First stage of a small toy gearbox: a worm on a brushed motor's shaft that reduces 24:1 and holds the train still when the motor stops.

Requirements, with distances from the motor's front face:
- Motor shaft: 2 mm steel, ending at 9 mm. The motor's bearing boss is 6.1 mm across and 1.6 mm high.
- Wheel: nylon, 24 straight teeth of module 0.5, 3.2 mm wide. Its axis crosses 7 mm from the face and 8.55 mm from the shaft's axis.
- Speed about 7,000 rpm. Torque 0.7 mN m running, 1.2 mN m when the clutch further on slips.
- It is pushed on by hand tool, and must end in the right place without a gauge.
- Greased, indoors. 100,000 pieces a year.

A 24-tooth wheel and 24:1 mean a single start. With module 0.5 and a 5 mm pitch diameter the lead angle is atan(0.5 / 5) = 5.7 degrees. That is near the friction angle to be expected of greased acetal on nylon, so the wheel should not drive the motor, but this has to be tested. Acetal runs well against the nylon wheel, and injection moulding forms thread and bore together.

The thread runs from 2.2 to 11 mm, which clears the motor's boss by 0.6 and reaches about 4 mm or more to each side of the wheel's axis. Both ends taper over 2 mm, so no thin thread end is left to chip.

The bore is 1.96 mm for a press on the 2 mm shaft, with a lead-in. It is blind and ends at 9 mm, so the worm stops on the shaft's end and needs no gauge. Under the thread's root, 3.75 mm across, 0.9 mm of wall remains. Each tooth space keeps a little backlash.

CAD program (CadQuery, mm):

```python
"""Worm. One start, right hand. Its origin is the motor's face, and its blind bore stops on the shaft's end."""

import math
import cadquery as cq

LEAD_IN = 0.5
FINE, COARSE, BACKLASH = 0.5, 0.6, 0.1  # modules
WHEEL_TEETH, PINION_TEETH, SLIP_WHEEL_TEETH, SLIP_PINION_TEETH, CLUTCH_TEETH = 24, 14, 42, 20, 40
SLIP_AT = (-COARSE * (SLIP_PINION_TEETH + CLUTCH_TEETH) / 2, 0)
WHEEL_AT = (SLIP_AT[0] - FINE * (PINION_TEETH + SLIP_WHEEL_TEETH) / 2, 0)
WORM_D, WORM_L, WORM_START, MOTOR_SHAFT_L = 5, 8.8, 2.2, 9  # pitch diameter, length, distance from the motor's face
MOTOR_AT = (-39, -(FINE * WHEEL_TEETH + WORM_D) / 2 - 0.05)
SHAFT = 2


def polar(radius, angle):
    return radius * math.cos(math.radians(angle)), radius * math.sin(math.radians(angle))


def turned(profile):
    """A body of revolution about Z through (radius, z)."""
    return cq.Workplane("XZ").polyline(profile).close().revolve(360, (0, 0, 0), (0, 1, 0))


def worm_bore():
    r = SHAFT / 2 - 0.02
    return turned([(0, -20), (r + 0.3, -20), (r + 0.3, WORM_START), (r, WORM_START + LEAD_IN), (r, MOTOR_SHAFT_L), (0, MOTOR_SHAFT_L)])


lead, tip, root, end = math.pi * FINE, WORM_D / 2 + FINE, WORM_D / 2 - 1.25 * FINE, WORM_START + WORM_L
half = lambda r: 360 * (lead / 4 - BACKLASH / 4 - (r - WORM_D / 2) * math.tan(math.radians(20))) / lead
turn = 270 - 360 * (WHEEL_AT[0] - MOTOR_AT[0] - WORM_START) / lead
at = lambda r, angle: cq.Vector(*polar(r, turn + angle), WORM_START)
flanks = [cq.Edge.makeSpline([at(r, side * half(r)) for r in (root + (tip - root) * k / 5 for k in range(6))]) for side in (-1, 1)]
section = cq.Face.makeFromWires(cq.Wire.assembleEdges([
    *flanks,
    cq.Edge.makeThreePointArc(at(tip, -half(tip)), at(tip, 0), at(tip, half(tip))),
    cq.Edge.makeThreePointArc(at(root, half(root)), at(root, 180), at(root, -half(root))),
]))
thread = cq.Solid.extrudeLinearWithRotation(section, cq.Vector(0, 0, WORM_START), cq.Vector(0, 0, WORM_L), 360 * WORM_L / lead)

worm = (
    cq.Workplane(obj=thread)
    .intersect(turned([(0, WORM_START), (root - 0.1, WORM_START), (tip + 0.1, WORM_START + 2), (tip + 0.1, end - 2), (root - 0.1, end), (0, end)]))
    .cut(worm_bore())
)

result = worm
```
